- Upright pivot for the front caster of a robot vacuum. The caster swivels endlessly on it, and owners pull the caster out by hand to clear hair.
- Heights are from the floor, on the swivel axis.
- Below: the plastic fork has a 5.95 mm blind hole from 34 down to 27.2. The stem stays in it for good.
- Above: the chassis has a 6.25 mm bore from 36.5 to 46, with a flat face round its lower end. The caster's upward load goes into that face.
- Over the bore, keep within 4 mm of the axis and below 52.
- Loads: 3 N upward in use. Against a door strip, up to 33 N sideways at height 11.
- The caster must not fall out when the robot is lifted.
- Hair, dust and some damp. 500,000 a year.

The two bores settle a 6 mm shank. At 33 N and a lever of about 25 mm, bending is 825 N·mm over a section modulus of 21 mm³, or 40 MPa, so plain C10C steel is ample. At this volume it is cold headed from wire, which wastes almost nothing, and zinc plated against damp.

A collar 9 mm across and 1.5 thick is upset at height 35 to 36.5. It bears on the chassis face and takes the upward load.

To hold the caster in, a groove is rolled just above the bore, 4.8 mm across and 1.3 wide, for a 4.7 × 1 O-ring. The ring stands 6.8 mm across and rests on top of the bore. A pull by hand squeezes its cord by about a quarter and draws it through. The caster's own weight can't. Both ends are chamfered by 0.3 mm to enter their bores.

A plain shank isn't sure to stay in the fork. It is only 0.05 mm larger than the hole, which tolerances and creep of the plastic can use up, and each pull that draws the ring through the bore also pulls at this joint. So a diamond knurl is rolled on the shank from height 29 to 33, 6.15 mm across its crests. These are 0.2 mm larger than the hole and bite into the plastic. The model shows the knurl as a plain band of that size.

The model, in build123d:

```python
"""Caster stem."""

from build123d import *

DRAFT = 0.6
SHORT_DRAFT = 1
CASTER_ROOF = 36.5
CASTER_BOSS_Z = 46
STEM_D = 6


def shape(*corners):
    """A face through corners (x, y) or (x, y, radius)."""
    face = Face(Wire.make_polygon([c[:2] for c in corners]))
    for x, y, r in (c for c in corners if len(c) == 3 and c[2]):
        face = face.fillet_2d(r, [face.vertices().sort_by_distance((x, y, 0))[0]])
    return face if face.normal_at().Z > 0 else -face


def disc(d, at=(0, 0)):
    return Face(Wire.make_circle(d / 2, Plane(origin=(at[0], at[1], 0))))


def ring(d, bore, at=(0, 0)):
    return less(disc(d, at), disc(bore, at))


def less(face, *others):
    return Compound(face.cut(*others).faces()).faces().sort_by(SortBy.AREA)[-1]


def prism(face, z0, z1, draft=None):
    """The face drawn from z0 to z1, narrowing by the draft; steps up to 3 high go without, and low walls get more."""
    height = abs(z1 - z0)
    draft = (0 if height < 3.01 else SHORT_DRAFT if height < 16.5 else DRAFT) if draft is None else draft
    solid = Solid.extrude(face.moved(Pos(0, 0, z0)), (0, 0, z1 - z0))
    if not draft:
        return solid
    sides = [f for f in solid.faces() if abs(f.normal_at().Z) < 0.5]
    return solid.draft(sides, Plane(origin=(0, 0, z0), z_dir=(0, 0, z1 - z0)), draft)


def pad(faces, z0, z1, draft=None, on=Plane.XY, mode=Mode.ADD):
    """Extrudes one sketch, or a pattern of them, onto the piece that is being built."""
    add([on.location * prism(f, z0, z1, draft) for f in (faces if isinstance(faces, list) else [faces])], mode=mode)


def pocket(faces, mouth, floor, draft=None, on=Plane.XY):
    pad(faces, mouth, floor, draft, on, Mode.SUBTRACT)


def turned(*corners, at=(0, 0), start=0, arc=360):
    """A profile of (radius, z) revolved about an upright axis."""
    return Solid.revolve(Plane.XZ.location * shape(*corners), arc, Axis.Z).moved(Location((at[0], at[1], 0), (0, 0, start)))


STEM_R = STEM_D / 2
STEM = [(0, 27.7), (STEM_R - 0.3, 27.7), (STEM_R, 28), (STEM_R, 35), (STEM_R + 1.5, 35), (STEM_R + 1.5, CASTER_ROOF), (STEM_R, CASTER_ROOF),
        (STEM_R, 48.2), (STEM_R - 0.3, 48.5), (0, 48.5)]
STEM_GROOVE = (4.8, CASTER_BOSS_Z, CASTER_BOSS_Z + 1.3)  # for an O-ring 4.7 x 1, which a pull by hand squeezes by a quarter through the bore
STEM_KNURL = (6.15, 29, 33)  # a diamond knurl that holds the stem in the fork, drawn as a plain band over its crests

with BuildPart() as part:
    add(turned(*STEM))
    pad(disc(STEM_KNURL[0]), *STEM_KNURL[1:], 0)
    pocket(ring(STEM_D + 2, STEM_GROOVE[0]), *STEM_GROOVE[1:])

result = part.part
```
